Four steel spacers end 1.09 m above the floor, under the lid of a tall robot. Their tops need tying together, and the small computer that runs the touchscreen needs a place there.

Taking the robot's centre as datum, x right and y forward: the spacers stand at (±210, ±150), with M6 threads facing up. The computer has M3 fixings at (±56, 55 ± 26) and weighs 0.2 kg. Two 6 mm cables rise from below between x = 90 and 140, at y = -106 and -99. Two clips hold them on top, with M4 screws at (3, -55) and (51, -55).

Loads are only the computer and the cables, with jolts from 10 mm steps. The empty robot tips easily, so spare weight up here. Dry; 600 a year.

With four flat seats at one height, a flat sheet is enough: 3 mm aluminium 5052, 440 x 324 mm, laser-cut without a bend. It reaches 10 to 12 mm past the spacers' centres, which leaves sound metal round the 6.6 mm holes.

Weight at this height counts, so three windows take out about 0.4 kg of 1.1. What remains is a border that ties the spacers, a middle strip 170 mm wide for the computer, and a cross strip behind it. The rear window, 300 x 56 mm, does a second job: both cables rise through it to their clips.

The computer's light M3 screws go into threads tapped in the sheet. The clips are opened whenever the head is serviced, and 3 mm is short for an M4 thread in aluminium. They get self-clinching nuts in 5.4 mm holes, pressed in from below. Threads and nut holes are drilled in one jig.

The model, in build123d:

```python
"""Head plate."""

from functools import cache
from build123d import *

POST_X = 210
POST_Y = 150
P_CLIP_NYLON_HX = 11.0  # from the cable's axis to the screw
SIDES = (1, -1)
CLEAR = {3: 3.4, 4: 4.5, 5: 5.5, 6: 6.6, 8: 9}  # ISO 273 clearance holes
CLINCH = {4: 5.4, 6: 8.7}  # holes for self-clinching nuts
PLATE_T = 3
HEAD_PLATE = (440, 324)
HEAD_WINDOWS = [((0, -105), (300, 56)), ((-140, 35), (110, 170)), ((140, 35), (110, 170))]
TRUNK_CLIPS = [(40, -55), (14, -55)]
TABLET_AT = (0, 55)
TABLET_HOLE = (56, 26)


def four(x, y, about=(0, 0)):
    return [(about[0] + i * x, about[1] + j * y) for j in (-1, 1) for i in (-1, 1)]


def holed(sketch, holes):
    """A sketch less round holes, given as (diameter, places)."""
    with BuildSketch() as pierced:
        add(sketch)
        for d, places in holes:
            with Locations(*places):
                Circle(d / 2, mode=Mode.SUBTRACT)
    return pierced.sketch


POSTS = four(POST_X, POST_Y)
TRUNK_CLIP_SCREWS = [(x + s * P_CLIP_NYLON_HX, y) for (x, y), s in zip(TRUNK_CLIPS, SIDES)]
HEAD_TAPS, HEAD_NUTS = [(3, four(*TABLET_HOLE, TABLET_AT))], [(CLINCH[4], TRUNK_CLIP_SCREWS)]


@cache
def make_head_plate():
    with BuildPart() as plate:
        with BuildSketch():
            add(holed(RectangleRounded(*HEAD_PLATE, 8, mode=Mode.PRIVATE), [(CLEAR[6], POSTS), *HEAD_TAPS, *HEAD_NUTS]))
            for at, size in HEAD_WINDOWS:
                with Locations(at):
                    RectangleRounded(*size, 12, mode=Mode.SUBTRACT)
        extrude(amount=PLATE_T)
    return plate.part


result = make_head_plate()
```
